Two of these guide a vertical carriage on ball bushings of 10 mm bore, between a lower and an upper block whose facing sides are held exactly 219 mm apart by dowels in a rail, not by the rods. Each block has a 10.02 mm seat, 11 mm deep; measured from the floor of the lower seat, where an M4 screw comes up through the floor and reaches 9 mm into the rod, an M4 set screw presses on the rod from the side at 235.5 mm. If the sensor arm is blocked while the carriage rises or sinks, the carriage puts a bending couple of up to 22 Nm on each rod, anywhere along the span; the rods run bare in a laboratory, and two are needed a year.

Ball bushings need a hard, ground surface, so the rod is cut from ready-made hardened 10 mm shafting, and only its ends are worked.

**Strength.** Even if one section took the whole couple of 22 Nm, the stress would be 22,000 / 98 = 224 MPa, which hardened shafting carries.

**Length.** Seat floor to seat floor is 219 + 2 × 11 = 241 mm. The rod is 240.4 mm long. The missing 0.6 mm lies at the upper end, so the rod never bottoms there and fights the dowels that space the blocks.

**Ends.** The lower end has an M4 thread 11 mm deep, 2 mm more than the screw uses. Near the upper end a groove 4 mm wide, turned down to 9.4 mm, receives the set screw. Any mark it leaves lies below the ground diameter, so the block still slides off. Both ends have 0.8 mm chamfers to enter seats and bushings.

CAD program (CadQuery, mm):

```python
"""Z rod."""

import math
import cadquery as cq

PITCH = {2: 0.4, 2.5: 0.45, 3: 0.5, 4: 0.7, 5: 0.8, 6: 1, 8: 1.25}  # ISO 261, coarse
TAP_DRILL = {2: 1.6, 2.5: 2.05, 3: 2.5, 4: 3.3, 5: 4.2, 6: 5, 8: 6.8}
DRILL_POINT = 118
LEAD_IN = 0.3
Z_SPAN = 219
ROD_D = 10
ROD_SEAT = 11
ROD_CHAMFER = 0.8
ROD_SCREW = 4
ROD_THREAD_L = 11
Z_ROD_SHORT = 0.6  # at the upper end: the rail's dowels space the blocks, not the rods
ROD_GROOVE_AT, ROD_GROOVE_W, ROD_GROOVE_D = 5.5, 4, 9.4  # for the set screw


def point_length(d):
    return d / 2 / math.tan(math.radians(DRILL_POINT / 2))


def rod_length(span, short):
    return span + 2 * ROD_SEAT - short


span = Z_SPAN
short = Z_ROD_SHORT

groove = rod_length(span, 0) - ROD_GROOVE_AT
groove_ring = (
    cq.Workplane("XY", origin=(0, 0, groove - ROD_GROOVE_W / 2))
    .circle(ROD_D)
    .circle(ROD_GROOVE_D / 2)
    .extrude(ROD_GROOVE_W)
)

r = ROD_SCREW / 2
core = TAP_DRILL[ROD_SCREW]
drilled = ROD_THREAD_L + 2 * PITCH[ROD_SCREW]  # the depth of the full drill diameter
end_thread = (
    cq.Workplane("XZ")
    .polyline([
        (0, 0),
        (r + LEAD_IN, 0),
        (r, LEAD_IN),
        (r, ROD_THREAD_L),
        (core / 2, ROD_THREAD_L),
        (core / 2, drilled),
        (0, drilled + point_length(core)),
    ])
    .close()
    .revolve(360, (0, 0), (0, 1))
)

result = (
    cq.Workplane("XY")
    .circle(ROD_D / 2)
    .extrude(rod_length(span, short))
    .edges("%CIRCLE")
    .chamfer(ROD_CHAMFER)
    .cut(groove_ring)
    .cut(end_thread)
)
```
